Two of these pins carry the tilting head of a welding positioner, one on each side, so 120 are needed a year. Distances run outward from the face of the boss in the head.

The boss is 14 mm long and reamed right through at 25 mm. A bronze bush in the bracket measures 44.93 mm inside once pressed in, and bears only from 5.7 to 10.7 mm. On one side a 3 mm washer with a 45 mm bore lies against the boss. A locking collar with a 45 mm bore sits from 13.7 to 21.7 mm and is held by a set screw. The pin swings through 90 degrees at hand speed, without grease points, in welding dust. With the tilt forced against its stop, one pin takes about 3.2 kN across its axis.

The bush sets the running size and the boss the fixed one, so this is a stepped pin turned from C45.

The running part is 44.83 mm, which leaves 0.1 mm in the bush: free by hand, with little rock. It is 25.2 mm long and ends 3.5 mm outside the collar, so the set screw lands on full metal. The shank is 25.04 mm for a press fit. At 13.5 mm it is a little shorter than the bore, so the shoulder seats on the boss's face and nothing stands out inside the head.

The load acts 8.2 mm from that shoulder: 3,200 N × 8.2 mm = 26 N m, or 17 MPa in the shank. Strength is no issue; the large diameter spreads the load on the bronze, 3,200 / (45 × 5) = 14 MPa. The surface is chromed against rust and dust. Chamfers at both ends lead it in.

The part in build123d (millimetres):

```python
"""Trunnion pin."""

from build123d import *

LEAD_IN = 0.5
PIN_D, PIN_END, PIN_PLAY = 45, 228, 0.17  # the pressed bush closes by 0.07, which leaves 0.1 to run
PIN_SHANK, PIN_SHANK_L, PRESS = 25, 13.5, 0.04
BOSS_PROUD = 4.8
HEAD_W = 396


def half_section(*points):
    """Half the section of a turned piece: (diameter, z), or (diameter, z, chamfer)."""
    with BuildSketch(Plane.XZ) as section:
        corners = [Vector(point[0] / 2, point[1]) for point in points]
        outline = []
        for k, (point, corner) in enumerate(zip(points, corners)):
            sides = corners[k - 1], corners[(k + 1) % len(corners)]
            outline += [corner + (side - corner).normalized() * point[2] for side in sides] if len(point) == 3 else [corner]
        Polygon(*outline, align=None)
    return section.sketch


d, end = PIN_D - PIN_PLAY, PIN_END - HEAD_W / 2 - BOSS_PROUD
with BuildPart() as pin:
    revolve(half_section((0, -PIN_SHANK_L), (PIN_SHANK + PRESS, -PIN_SHANK_L, 1), (PIN_SHANK + PRESS, 0), (d, 0), (d, end, LEAD_IN), (0, end)), Axis.Z)

result = pin.part
```
